The lower casing of a built-in gas hob hangs in a 560 x 480 mm worktop cut-out on 5 mm foam squeezed to 3.4 mm, carries the top sheet's rim 8.2 mm above the worktop inside a 578 x 498 mm skirt, and takes four 100 N pans and four 600 N worktop clamps. From the cut-out's centre it seats burner cups at (-139, -110), 29.3 mm below the worktop, and at (±139, 118) and (139, -80), 33.3 mm below, each with an M4 screw 7.5 mm to its left and two 4 mm pegs (19, 13 or 8.5 mm before and behind its centre). It also holds M4-tapped rail brackets at (0, -186), (236, ±150) and (206, 209), 41.4 mm below the worktop, clamp screws at (±267, ±85) and (±207, ±85), ignition parts along x = -222, and the inlet's 22 mm square at (146, 195), whose union nut at x = 175 needs a spanner from below; 50,000 a year.

One drawn tub does all of this. It is galvanised DX53D, 0.6 mm thick, drawn from coil, restruck for ledge and pads, trimmed and pierced. DX53D is the deep-drawing grade. The plainer DX51D is meant for bending and profiling, and nothing assures that it will draw 45 mm deep round 20 mm corners without tearing.

The body is 556 x 476 mm, 2 mm clear of the cut-out on each side. Its 575 x 495 mm flange bears on the foam, fits inside the skirt, and rises to a lip under the top's rim.

The floor lies at the brackets' level. Conical pads lift the cups 12.1 or 8.1 mm above it, with walls sloped for drawing. Two ribs, 360 mm long and 1.8 mm high, stiffen the middle.

Holes under the brackets are 5 mm for M4 screws, as a welded rail scatters. A 23 mm slot holds the inlet's square against a front-to-back pull on the hose. A cross slot of 10.5 x 64 mm admits a spanner to the union nut, but no finger. Twenty 4 mm holes vent the casing.

The part in FreeCAD (millimetres):

```python
"""Tray. x and y run from the cut-out's centre; z = 0 on the tray's underside, 42 below the worktop.

Constants that end in _Z are heights above the inlet's lower end, 27 below the tray's underside.
"""

import FreeCAD as App
import Part
from FreeCAD import Vector
from math import radians, tan


def run(rise, angle):
    """How far a wall that leans by this angle moves sideways."""
    return rise * tan(radians(angle))


TRAY_Z, TRAY_T = 27, 0.6  # underside and thickness of the tray, deep-drawn from galvanised DX53D
FLOOR_Z = TRAY_Z + TRAY_T
WORKTOP_Z = TRAY_Z + 42
SKIRT = 9
RIM_Z = WORKTOP_Z + SKIRT
WELL = 5.5
WELL_Z = RIM_Z - WELL
WIDTH = 580
CORNER = 12
TOP_T = 0.8
KNOB_Y = -200
M4_CLEAR = 4.5
TAPPING_CLEAR = 4
RIVET_NUT_D = 6
RAPID, SEMI, AUX = (12, 44), (8, 32), (8, 23)  # rise, bore
BURNER_X, REAR_Y, RAPID_Y, AUX_Y = 139, 118, -110, -80
BURNERS = [(SEMI, -BURNER_X, REAR_Y), (RAPID, -BURNER_X, RAPID_Y), (AUX, BURNER_X, AUX_Y), (SEMI, BURNER_X, REAR_Y)]
CUP_H = 44
CUP_SCREW_X = -7.5
CUP_PEG_IN = 3
CUP_PEG_HOLE = 4.2
BRACKET_SCREW, BRACKET_CLEAR = 14, 5  # from the rail's axis, clear of the weld; the tray's hole takes up the scatter of the welded rail
RAIL_SIDE = 250
RAIL_REAR = 195
RAIL_END = 180
RAIL_COLLAR_T = 4
ELBOW_LEG = 30
ELBOW_AF = 22
UNION_LIP = 2.5
UNION_DEPTH = 13
ELBOW_X = RAIL_END - RAIL_COLLAR_T - ELBOW_LEG
TRAY_W, TRAY_D, TRAY_FRONT, LEDGE_W, LEDGE_D = 556, 476, -216, 575, 495
GASKET_SET = 3.4
PAD_LEAN, RIB_YS = 60, (-25, 35)
VENTS, VENT_D = [(x, y) for x in range(-30, 31, 15) for y in (-90, -75, 90, 105)], 4
INLET_SLOT = ELBOW_AF + 1  # holds the elbow's flats against a pull on the hose
SPANNER_X, SPANNER_W, SPANNER_L = RAIL_END - (UNION_DEPTH - UNION_LIP) / 2, 10.5, 64  # a cross slot admits a spanner to the union nut, but no finger
INLET_X0, INLET_X1 = ELBOW_X - 14, RAIL_END + 13
CLAMP_X = 267
CLAMP_Y = 85
CLAMP_TAIL = 60
ELECTRICS_X, GENERATOR_Y, BLOCK_Y, GLAND_Y, EARTH_Y = -222, 5, 160, 205, 110
GENERATOR_SCREWS = 66
BLOCK_SCREWS = 38
GLAND_D = 12
CUP_SCREWS = [(x + CUP_SCREW_X, y) for size, x, y in BURNERS]
CUP_PEGS = [(x, y + side * (bore / 2 - CUP_PEG_IN)) for (rise, bore), x, y in BURNERS for side in (-1, 1)]
BRACKETS = [(0, KNOB_Y + BRACKET_SCREW), *[(RAIL_SIDE - BRACKET_SCREW, y) for y in (-150, 150)], (RAIL_END + 26, RAIL_REAR + BRACKET_SCREW)]
CLAMP_SCREWS = [(side * x, y) for side in (-1, 1) for x in (CLAMP_X, CLAMP_X - CLAMP_TAIL) for y in (-CLAMP_Y, CLAMP_Y)]
GLAND, EARTH = (ELECTRICS_X, GLAND_Y), (ELECTRICS_X, EARTH_Y)
UNIT_SCREWS = ([(ELECTRICS_X, GENERATOR_Y + s * GENERATOR_SCREWS / 2) for s in (-1, 1)]
               + [(ELECTRICS_X + s * BLOCK_SCREWS / 2, BLOCK_Y) for s in (-1, 1)])

TRAY_HOLES = [(CUP_SCREWS, M4_CLEAR), (BRACKETS, BRACKET_CLEAR), (UNIT_SCREWS, TAPPING_CLEAR), (CUP_PEGS, CUP_PEG_HOLE),
              (CLAMP_SCREWS + [EARTH], RIVET_NUT_D), ([GLAND], GLAND_D + 0.3), (VENTS, VENT_D)]


def rising(edges):
    """The edges that are not level."""
    return [e for e in edges if e.BoundBox.ZLength > 0.1]


def edges_within(shape, low, high):
    """The edges whose centres lie in the box between two corners."""
    box = App.BoundBox(*low, *high)
    return [e for e in shape.Edges if box.isInside(e.CenterOfMass)]


def rounded_box(width, depth, height, x, y, z, radius):
    """A box centred on x and y that stands on z, with its upright edges rounded."""
    box = Part.makeBox(width, depth, height, Vector(x - width / 2, y - depth / 2, z))
    return box.makeFillet(radius, rising(box.Edges))


def rib_form(length, width, height):
    """A round-ended rib along x whose walls lean inwards."""
    bottom, end = width / 2, (length - width) / 2
    top = bottom - run(height, PAD_LEAN)
    profile = [(-bottom, 0), (bottom, 0), (top, height), (-top, height), (-bottom, 0)]
    middle = Part.Face(Part.makePolygon([Vector(-end, y, z) for y, z in profile])).extrude(Vector(2 * end, 0, 0))
    up = Vector(0, 0, 1)
    ends = []
    for side in (-1, 1):
        centre = Vector(side * end, 0, 0)
        ends.append(Part.makeCone(bottom, top, height, centre, up, 180).rotated(centre, up, -90 * side))
    return middle.multiFuse(ends).removeSplitter()


def tray_form():
    """The solid inside the tray's outer face: a tub with a sloping front, a ledge for the gasket and a lip that carries the top."""
    ledge, lip = WORKTOP_Z + GASKET_SET - TRAY_Z, RIM_Z - TOP_T - TRAY_Z
    side = [(TRAY_FRONT, 0), (TRAY_D / 2, 0), (TRAY_D / 2, ledge), (-TRAY_D / 2, ledge), (TRAY_FRONT, 0)]
    form = Part.Face(Part.makePolygon([Vector(-TRAY_W / 2, y, z) for y, z in side])).extrude(Vector(TRAY_W, 0, 0))
    form = form.makeFillet(20, rising(form.Edges))
    floor = min(form.Faces, key=lambda f: f.CenterOfMass.z)
    form = form.makeFillet(6, floor.Edges)

    rim = rounded_box(LEDGE_W, LEDGE_D, lip - ledge, 0, 0, ledge, CORNER - (WIDTH - LEDGE_W) / 2)
    form = form.fuse(rim)
    form = form.makeFillet(2, edges_within(form, (-WIDTH, -WIDTH, ledge - 0.1), (WIDTH, WIDTH, ledge + 0.1)))

    for (rise, bore), x, y in BURNERS:
        pad, height = bore / 2 + 5, WELL_Z + rise - TOP_T - CUP_H - FLOOR_Z
        form = form.cut(Part.makeCone(pad + run(height, PAD_LEAN), pad, height, Vector(x, y, 0)))
        form = form.makeFillet(3, edges_within(form, (x - 1, y - 1, -1), (x + 1, y + 1, height + 1)))

    rib = rib_form(360, 12, 1.8)
    for y in RIB_YS:
        form = form.cut(rib.translated(Vector(0, y, 0)))
    rib_edges = edges_within(form, (-181, RIB_YS[0] - 7, -0.1), (181, RIB_YS[1] + 7, 1.9))
    form = form.makeFillet(3, [e for e in rib_edges if e.BoundBox.ZLength < 0.1])
    return form.Solids[0]


form = tray_form()
mouth = max(form.Faces, key=lambda f: f.CenterOfMass.z)
tray = form.makeThickness([mouth], -TRAY_T, 0.0001, True, False, 0, 0)

for centres, d in TRAY_HOLES:
    tray = tray.cut([Part.makeCylinder(d / 2, 60, Vector(x, y, -1)) for x, y in centres])

inlet_slot = rounded_box(INLET_X1 - INLET_X0, INLET_SLOT, 4, (INLET_X0 + INLET_X1) / 2, RAIL_REAR, -2, 2)
spanner_slot = rounded_box(SPANNER_W, SPANNER_L, 4, SPANNER_X, RAIL_REAR, -2, 2)
inlet_window = inlet_slot.fuse(spanner_slot).removeSplitter()
inlet_window = inlet_window.makeFillet(1, rising(edges_within(
    inlet_window,
    (SPANNER_X - SPANNER_W / 2 - 1, RAIL_REAR - INLET_SLOT / 2 - 1, -3),
    (SPANNER_X + SPANNER_W / 2 + 1, RAIL_REAR + INLET_SLOT / 2 + 1, 3),
)))

result = tray.cut(inlet_window)
Part.show(result)
```
